Each chamber unit of a wafer dryer, 44 kg on a base of 330 × 448 mm, needs a support that also catches its leaks, up to 8.5 l/min of deionised water, and keeps them off the motor drives that hang below its sides. The unit is hoisted in from the front, must be guided sideways and stopped at the rear, and sits 5 mm right of the cabinet's middle; from that middle and the base's front edge, its M5 screws pass down into 25 mm frame tubes at ±90 / 20 mm and ±140 / 430 mm, and a polypropylene drain pipe of 40 × 2.3 mm leaves downward at 0 / 390 mm. The frame is 368 mm wide inside, the part may warm by 10 K above the cleanroom's 20 °C, and 300 are needed a year.

Support and drip tray are one piece, routed from polypropylene sheet, which water doesn't attack and to which the drain pipe can be welded.

The unit stands on four corner pads directly over the frame tubes. Between them a sump 14 mm deep leads to the drain. At 8.5 l/min water stands about 8 mm deep over the pipe's mouth (1.8 × 0.111 m × 0.008^1.5 m = 8.6 l/min), so the screw holes in the pads stay dry.

The rim is 14 mm high, but only 7 mm at the front. The unit is lifted over this sill, and if the drain blocks, water spills there and not over the sides, above the drives. But it then stands more than 7 mm over the pads, and would seep under the base and down through plain screw holes, the rear two of which lie over the drives' wiring. So each hole has a groove round it in the pad, 12 mm inside, 18 mm outside and 1.5 mm deep, for an O-ring of 12 × 2 mm; a bonded sealing washer under each screw's head shuts the way down from the base's top. These rings stand 0.5 mm proud, and the base's rear edge could drag the rear two out of their grooves: the unit must hang about 1 mm clear of the pads until it meets the rear stop, and only then be let down. The rim leaves the base 4 mm at each side and 1 mm at the rear, so it guides and stops the unit.

Holes of 6.6 mm give the M5 screws 0.8 mm each way. Over the 410 mm between rows the plastic grows about 0.6 mm in 10 K.

CAD program (build123d, mm):

```python
"""Shelf. A drip tray. Its rim guides the unit sideways and stops it at the rear, and is lowest at the front, away from the motor drives.
The unit stands on four corner pads, which keep the screw holes above the sump."""

import math
from build123d import *

WIDTH = 438
SKIN_T = 10
CLEAR = {3: 3.4, 4: 4.5, 5: 5.5, 6: 6.6, 8: 9}
TUBE = 25
POST_X = WIDTH / 2 - SKIN_T - TUBE / 2
SPAN = 2 * POST_X - TUBE
FIX_X, REAR_FIX_X = 90, 140
LEAK_PIPE_D = 40
AXIS_X = 5
WELD_PLAY = 0.2
BASE_W = 330
BASE_L = 448
SHELF_NOSE = 30
TRAY_T, TRAY_H, TRAY_SILL, TRAY_RIM, TRAY_MOAT, TRAY_R, TRAY_STOP = 21, 14, 7, 8, 4, 10.5, BASE_L + 1
SUMP_DEPTH = 14
SUMP_Y = (55, 360)
SUMP_ARMS = (140, 240)
TRAY_DRAIN = (0, 390)
SCREW_GROOVE = (12, 18, 1.5)  # inside, outside and depth, for an O-ring 12 x 2 round each screw hole
BEARER_Y = (20, 430)
DECK_SCREWS = [(s * x, y) for x, y in zip((FIX_X, REAR_FIX_X), BEARER_Y) for s in (-1, 1)]  # x from the cabinet's middle
Z = Vector(0, 0, 1)
ON_BASE = (Align.CENTER, Align.CENTER, Align.MIN)
CUT = Mode.SUBTRACT


def boss(points, along, diameter, length, mode=Mode.ADD):
    with Locations(*[Plane(Vector(p), z_dir=along) for p in points]):
        Cylinder(diameter / 2, length, align=ON_BASE, mode=mode)


def drill(points, along, diameter, depth):
    boss(points, along, diameter, depth, CUT)


def block(x, y, z, mode=Mode.ADD):
    """A box between two values of each axis."""
    with Locations((sum(x) / 2, sum(y) / 2, sum(z) / 2)):
        Box(abs(x[1] - x[0]), abs(y[1] - y[0]), abs(z[1] - z[0]), mode=mode)


def outline(points):
    """A face through corners (x, y) or (x, y, radius)."""
    face = Face(Wire.make_polygon([p[:2] for p in points]))
    for x, y, *radius in points:
        if radius:
            face = face.fillet_2d(radius[0], [face.vertices().sort_by_distance((x, y, 0))[0]])
    return face


def oblong(x, y, width, length, *radius):
    return outline([(x + sx * width / 2, y + sy * length / 2, *radius) for sx, sy in ((-1, -1), (1, -1), (1, 1), (-1, 1))])


def spanning(x, y, radius):
    """The sizes of an oblong between two values of each axis."""
    return sum(x) / 2, sum(y) / 2, abs(x[1] - x[0]), abs(y[1] - y[0]), radius


def prism(face, start, end, plane=Plane.XY, mode=Mode.ADD):
    """A sketch on a plane, extruded between two distances from it."""
    extrude(plane.offset(start) * face, abs(end - start), dir=plane.z_dir * math.copysign(1, end - start), mode=mode)


WELL_X, WELL_Y = [AXIS_X + s * (BASE_W / 2 + TRAY_MOAT) for s in (-1, 1)], (TRAY_RIM - SHELF_NOSE, TRAY_STOP)
TRAY_WELL, TRAY_MOUTH = spanning(WELL_X, WELL_Y, TRAY_R), spanning(WELL_X, (-SHELF_NOSE - TRAY_R, 0), TRAY_R)
TRAY_SUMP = [spanning(WELL_X, SUMP_Y, TRAY_R)] + [spanning((-w / 2, w / 2), (end, root - s * TRAY_R), TRAY_R) for s, w, end, root in zip((-1, 1), SUMP_ARMS, WELL_Y, SUMP_Y)]

with BuildPart() as p:
    block((1 - SPAN / 2, SPAN / 2 - 1), (-SHELF_NOSE, TRAY_STOP + TRAY_RIM), (-TRAY_T, TRAY_H))
    prism(oblong(*TRAY_WELL), 0, TRAY_H, mode=CUT)
    prism(oblong(*TRAY_MOUTH), TRAY_SILL, TRAY_H, mode=CUT)
    for well in TRAY_SUMP:
        prism(oblong(*well), 0, -SUMP_DEPTH, mode=CUT)
    inside, outside, deep = SCREW_GROOVE
    drill(DECK_SCREWS, -Z, outside, deep)
    boss(DECK_SCREWS, -Z, inside, deep)
    drill(DECK_SCREWS, -Z, CLEAR[6], TRAY_T)
    drill([TRAY_DRAIN], -Z, LEAK_PIPE_D + WELD_PLAY, TRAY_T)

result = p.part
```
